Cable boxes on a mining transformer have steel lids of 49 kg that swing on two upright pins 364 mm apart, and each pin needs a fixed arm on the box that also stops the lid after half a turn. With the pin's axis as datum, the box flange's side edge lies 15 mm to one side and runs from 20 to 52 mm behind the pin, its front face being a milled flameproof joint; the shut lid fills the space from 5 to 20 mm behind and starts at the same 15 mm. The lid's own hinge leaf lies above the arm, on a pin of 11.8 mm; the lower arm carries the whole weight, 481 N, and each takes about 440 N sideways. Damp and coal dust surround it, and 800 a year are required.

One flat piece can be bracket, bearing and stop together. It is cut from 12 mm S355 plate, and the pin hole is finished to 12 mm, 0.2 mm over the pin.

- **Foot:** a straight edge, 30 mm long, lies against the flange's side for welding. It ends 2 mm short of the joint face, so the arm stays clear of the milled surface. There the edge steps back 2 mm, to 13 mm from the axis, and runs on to the nose, which leaves 2 mm at the shut lid's inner corner. An edge that ran straight from foot to nose would leave 3 x 2 / 22 = 0.27 mm, and the pin's play in arm and leaf lets the hanging lid sag 0.2 mm toward the lower arm, so paint or a slightly wide lid would make it bind before the joint closes.
- **Nose:** it is rounded to 12 mm about the pin. The lid's nearest corner turns about 16 mm from the axis, so it swings past freely.
- **Heel:** on the side away from the box the arm widens to 25 mm from the pin, with a flat face 5 mm in front of the axis. After 180° the lid's outer face comes to exactly that plane and rests on the last 10 mm of the heel.
- **Strength:** at the front end of the weld the arm is 34 mm wide, and the lid's weight gives 481 x 22 x 6 / (34 x 12²) = 13 MPa; the sideways load adds 440 x 22 x 6 / (12 x 34²) = 4 MPa.

The model, in build123d:

```python
"""Hinge arm."""

from build123d import *

SHELL_HALF = 1045
FLANGE_T = 47
COVER_T = 36
COVER_X = SHELL_HALF + FLANGE_T + COVER_T  # outer face
BOX_L = 316
RIM_T = 32
LID_T = 15
RIM_X = COVER_X + BOX_L
LID_X = RIM_X + RIM_T
HINGE_OUT = 5
HINGE_SIDE = 15
HINGE_PIN = 12
HINGE_R = 13
HINGE_T = 12
HINGE_HEEL = 25
HINGE_X = LID_X + LID_T + HINGE_OUT


def drill(plane, spots, d, depth=None):
    """Holes in the piece being built, through or to a depth under the plane."""
    with Locations(*[plane.location * Pos(u, v) for u, v in spots]):
        if depth:
            Cylinder(d / 2, depth, align=(Align.CENTER, Align.CENTER, Align.MAX), mode=Mode.SUBTRACT)
        else:
            Hole(d / 2)


# The heel stops the lid after half a turn, and the step behind the nose gives the shut lid room
root, step = RIM_X - HINGE_X, LID_X - HINGE_X - 2
with BuildPart() as part:
    with BuildSketch():
        Polygon((root, -HINGE_R), (-HINGE_OUT, -HINGE_HEEL), (HINGE_OUT, -HINGE_HEEL), (HINGE_OUT, 0), (0, HINGE_R - 1), (step, HINGE_SIDE - 2), (step, HINGE_SIDE), (root, HINGE_SIDE), align=None)
        Circle(HINGE_R - 1)
    extrude(amount=-HINGE_T)
    drill(Plane.XY, [(0, 0)], HINGE_PIN)

result = part.part
```
